- Drives the gear that spins the patterns in a stage light, at the motor's own speed.
- Datum: the motor's mounting face; distances run along its shaft.
- Motor: 22 mm pilot up to 2.0, 7 mm shoulder up to 2.5, then a 5 mm knurled shaft up to 7.0, with a flat 2.0 from its axis.
- Four M3 screws hold the motor, 18.4 mm from its axis; their heads are 5.6 mm across and reach up to 3.9.
- Driven gear: 60 teeth, module 0.6, 20°, its axis 36 mm away; its teeth begin at 5.35 and run on beyond this gear.
- A wheel turns past the shaft's end; its face is at 8.5.
- Torque 0.047 N m at most, 240°/s, both ways.
- In the lamp's hot head, without lubrication or later adjustment.
- 2,000 a year.

Equal speed at 36 mm between axes gives 60 teeth of module 0.6. The force on a tooth is only 0.047 N m / 18 mm = 2.6 N, so a moulded plastic gear will do. I choose glass-filled PBT, as it bears the heat and doesn't swell with moisture.

The room along the shaft decides the shape. The gear stops on the motor's shoulder at 2.5 and is 5 mm long, so it ends at 7.5 and clears the turning wheel by 1 mm. The teeth take only the last 2.2 mm, where the driven gear is. Behind them a 9 mm boss gives the shaft its grip, 4.5 mm long in all.

The bore is D-shaped and 0.04 mm tighter than the shaft. Flat and knurl carry the torque without a set screw, for which there is no room. The teeth are slightly thinned for backlash, and the boss is drafted.

The part in build123d (millimetres):

```python
"""Spin gear. Pressed on the flat and the knurl of its motor's shaft, up to the shoulder.
z = 0 is the toothed end, 7.5 from the motor's mounting face; z runs toward the motor."""

import math
from build123d import *

DRAFT = 1
PANEL_T = 1.5
SHAFT_FLAT = 2
SHOULDER_Z = 2.5
LAMP_PLATE_Z, GOBO_PLATE_Z, LENS_PLATE_Z = -22, 7.5, 66                       # rear faces of three plates in the head; the motor's mounting face lies on the front of the gobo plate
MODULE = 0.6
BACKLASH = 0.15
SUN_TEETH = 60
SPIN_Z = 1.5
SPIN_W = 2.2


def polar(r, angle):
    return r * math.cos(math.radians(angle)), r * math.sin(math.radians(angle))


def tan(angle):
    return math.tan(math.radians(angle))


def outline(points, radius=0):
    """A polygon with rounded corners."""
    area = sum(a[0] * b[1] - b[0] * a[1] for a, b in zip(points, [*points[1:], points[0]]))
    with BuildSketch() as sketch:
        Polygon(*(points if area > 0 else points[::-1]), align=None)
        if radius:
            fillet(sketch.vertices(), radius)
    return sketch.sketch


def turned(profile, axis=Axis.Z):
    """A profile of (radius, height) revolved about Z, or of (x, radius) about X."""
    with BuildPart() as part:
        with BuildSketch(Plane.XZ):
            add(outline(profile))
        revolve(axis=axis)
    return part.part


def peg(d, z0, z1, draft=DRAFT):
    """A drafted round post or core pin: d across at z0, narrower toward z1."""
    return turned([(0, z0), (d / 2, z0), (d / 2 - abs(z1 - z0) * tan(draft), z1), (0, z1)])


def gear_outline(teeth):
    """Involute teeth, 20 degrees, thinned by half the backlash; one tooth stands on +x."""
    pitch = MODULE * teeth / 2
    base, root, tip = pitch * math.cos(math.radians(20)), pitch - 1.25 * MODULE, pitch + MODULE
    roll = lambda r: math.degrees(math.tan(a := math.acos(min(base / r, 1))) - a)
    half = lambda r: 90 / teeth - math.degrees(BACKLASH / 4 / pitch) + roll(pitch) - roll(r)
    edges = []
    for k in range(teeth):
        a = 360 * k / teeth
        rise, fall = ([polar(r, a + way * half(r)) for r in (root, pitch, tip)] for way in (-1, 1))
        edges += [Edge.make_three_point_arc(*rise), Edge.make_line(rise[2], fall[2]), Edge.make_three_point_arc(*fall[::-1]),
                  Edge.make_line(fall[0], polar(root, a + 360 / teeth - half(root)))]
    return Face(Wire(edges))


LAMP_FRONT, GOBO_FRONT, LENS_FRONT = (z + PANEL_T for z in (LAMP_PLATE_Z, GOBO_PLATE_Z, LENS_PLATE_Z))


def shaft_section(less=0):
    with BuildSketch() as section:
        Circle(2.5 - less)
        with Locations((SHAFT_FLAT - less, 0)):
            Rectangle(2, 6, align=(Align.MIN, Align.CENTER), mode=Mode.SUBTRACT)
    return section.sketch


length = GOBO_FRONT - SHOULDER_Z - SPIN_Z
with BuildPart() as gear:
    extrude(gear_outline(SUN_TEETH), amount=SPIN_W)
    add(peg(9, SPIN_W, length))
    with BuildSketch():
        add(shaft_section(0.02))
    extrude(amount=length, mode=Mode.SUBTRACT)

result = gear.part
```
